A turntable swings a 2.2 m wide glass cradle 60° each way, and this part is the floor of the beam between them. From the turning axis, across (x) and along (y) the beam: the 250 mm turntable below has M10 threads at (±40, ±95), 6 mm pins at (0, ±95) and a 70 mm bore, in which its shaft ends with a 46 mm cable bore; two uprights 40 mm thick stand at y = ±1120, with M10 threads at x = ±36 and ±96 and pins at ±62; two ribs 20 mm wide and 60 mm high, under a 6 mm lid, lie at x = ±84 with M8 threads every 175 mm from y = -1050 to 1050. Two stop bushes hang below on M10 screws at (-69.3, ±120.5), each upright brings down about 1.2 kN, tilting adds up to 500 N m of twist, and six are wanted a year.

Alone, a 220 × 15 mm aluminium plate would droop about 90 mm at each upright: 1200 × 995³ / (3 × 70,000 × 61,900). Screwed to ribs and lid it is the lower flange of a closed box, which droops about 1 mm and resists the twist as well.

- **Size:** 220 × 2350 mm, enough to pass under both uprights. At 15 mm the M10 countersinks still leave metal under the heads.
- **Countersinks below:** some rib screws lie over the turntable, so all rib and upright screws are flush with the underside.
- **Middle:** a 46 mm cable hole, four 11 mm clearance holes and two pin holes. The pin holes are reamed with the turntable once the beam is aligned, and those at the uprights likewise.
- **Making:** 6061 plate cut by laser; threads, countersinks and pin holes are drilled afterwards.

The part in CadQuery (millimetres):

```python
"""Yoke plate."""

import math
import cadquery as cq

SIDES = (-1, 1)
CLEAR = {8: 9, 10: 11}
SUNK_HEAD = 2.24  # ISO 10642 head, in thread diameters
DOWEL_D = 6
YAW_RANGE = 60
YAW_STOP_R, YAW_STOP_D, YAW_STOP_POST, YAW_STOP_OVERRUN = 139, 24, 45, 5
SPINDLE_BORE = 46
TABLE_SCREWS = (80, 190)
TABLE_DOWELS = 190
YOKE_LENGTH, YOKE_WIDTH, YOKE_T = 2350, 220, 15
YOKE_RIB_X = 84
YOKE_RIB_PITCH, YOKE_RIB_COUNT = 175, 13
YOKE_INNER = 1100
UPRIGHT_T = 40
UPRIGHT_SCREWS = (-96, -36, 36, 96)
UPRIGHT_DOWELS = 124


def polar(r, angle):
    return (r * math.cos(math.radians(angle)), r * math.sin(math.radians(angle)))


YAW_LUG_ANGLE = YAW_STOP_POST + YAW_RANGE + YAW_STOP_OVERRUN + math.degrees(YAW_STOP_D / YAW_STOP_R)
YAW_LUGS = [polar(YAW_STOP_R, side * YAW_LUG_ANGLE) for side in SIDES]
UPRIGHT_Y = YOKE_INNER + UPRIGHT_T / 2

plate = (
    cq.Workplane("XY")
    .box(YOKE_WIDTH, YOKE_LENGTH, YOKE_T, centered=(True, True, False))
    .edges("|Z")
    .fillet(4)
)

# Plain holes
plate = (
    plate.faces(">Z")
    .workplane(origin=(0, 0, 0))
    .hole(SPINDLE_BORE)
    .rarray(*TABLE_SCREWS, 2, 2)
    .hole(CLEAR[10])
    .rarray(1, TABLE_DOWELS, 1, 2)
    .hole(DOWEL_D)
    .rarray(UPRIGHT_DOWELS, 2 * UPRIGHT_Y, 2, 2)
    .hole(DOWEL_D)
    .pushPoints(YAW_LUGS)
    .hole(10)
)

# Countersunk holes from below; this workplane has x along the yoke
plate = (
    plate.copyWorkplane(cq.Workplane("YX"))
    .rarray(YOKE_RIB_PITCH, 2 * YOKE_RIB_X, YOKE_RIB_COUNT, 2)
    .cskHole(CLEAR[8], SUNK_HEAD * 8, 90)
    .pushPoints([(side * UPRIGHT_Y, x) for side in SIDES for x in UPRIGHT_SCREWS])
    .cskHole(CLEAR[10], SUNK_HEAD * 10, 90)
)

result = plate
```
